- Two jobs on the front of a drone's battery pack: clamp the carrying strap, and hold the thumb screw that locks the pack to its rail.
- Heights are from the pack's underside, widths from its middle.
- Strap: webbing 25 × 1.5 mm, in a step 1.3 mm deep across the pack's front, from z 19.5 to 41.
- Pack: pilot holes for 2.9 mm screws at x ±8, z 25 and 34, and at x 0, z 14.
- Thumb screw: M4, 14 mm long, at x 0, z 4.5. Under its head is a neck 3 mm across and 8.5 mm long. Once undone it must stay with the pack; tight, it must turn freely in this part.
- The rail's end lies flat behind the screw.
- Loads: 31 N from the pack along the thumb screw, and 38 N from the strap.
- Outdoors, handled daily; 100 a year.

Both jobs lie in one plane, so one flat plate does them. I cut it by laser from 2 mm 7075-T6 sheet and tap a single hole.

The upper part is 26 mm wide and covers the webbing. The step is 0.2 mm shallower than the webbing, so four screws squeeze it as well as pass through it. The fifth screw, at z 14, holds the plate close to the lock.

Below, the plate narrows to a tongue that reaches the thumb screw. The 31 N act 9.5 mm below the fifth screw. Across that hole the plate has about 18.6 mm of width, which gives 24 MPa.

The tongue's hole is tapped M4, with nearly three turns in 2 mm. When the screw is undone its thread stops behind the tongue and can't fall out. When it is tight only the 3 mm neck lies in the hole, so the screw pulls freely against the rail. Corners have a 3 mm radius, for gloves.

CAD program (build123d, mm):

```python
"""Strap fitting, drawn flat: y is the height above the pack's underside, and z = 0 is the face toward the pack. Clamps the strap. Its tongue is tapped, so the loosened thumb screw stays in it; tight, the screw's neck lies in that thread."""

from build123d import *

SHEET = 2                                    # thickness of the plate
CLEAR = {2: 2.4, 3: 3.4, 4: 4.5}             # clearance holes
LUG_TOP = 41
STRAP_W = 25
STRAP_START = 20
STRAP_SCREWS = [(x, z) for z in (25, 34) for x in (-8, 8)]
FITTING_SCREWS = [*STRAP_SCREWS, (0, 14)]
LOCK_Z = 4.5
STANDING = (Align.CENTER, Align.CENTER, Align.MIN)
CUT = Mode.SUBTRACT


def post(d, z0, z1, at=((0, 0),), mode=Mode.ADD):
    with Locations(*[(x, y, z0) for x, y in at]):
        Cylinder(d / 2, z1 - z0, align=STANDING, mode=mode)


def bore(d, z0, z1, at=((0, 0),)):
    post(d, z0, z1, at, CUT)


half = STRAP_W / 2 + 0.5
with BuildPart() as fitting:
    with BuildSketch() as outline:
        Polygon((-6, -1), (6, -1), (half, STRAP_START), (half, LUG_TOP), (-half, LUG_TOP), (-half, STRAP_START), align=None)
        fillet(outline.vertices(), 3)
    extrude(amount=SHEET)
    bore(CLEAR[3], 0, SHEET, FITTING_SCREWS)
    bore(4, 0, SHEET, [(0, LOCK_Z)])

result = fitting.part
```
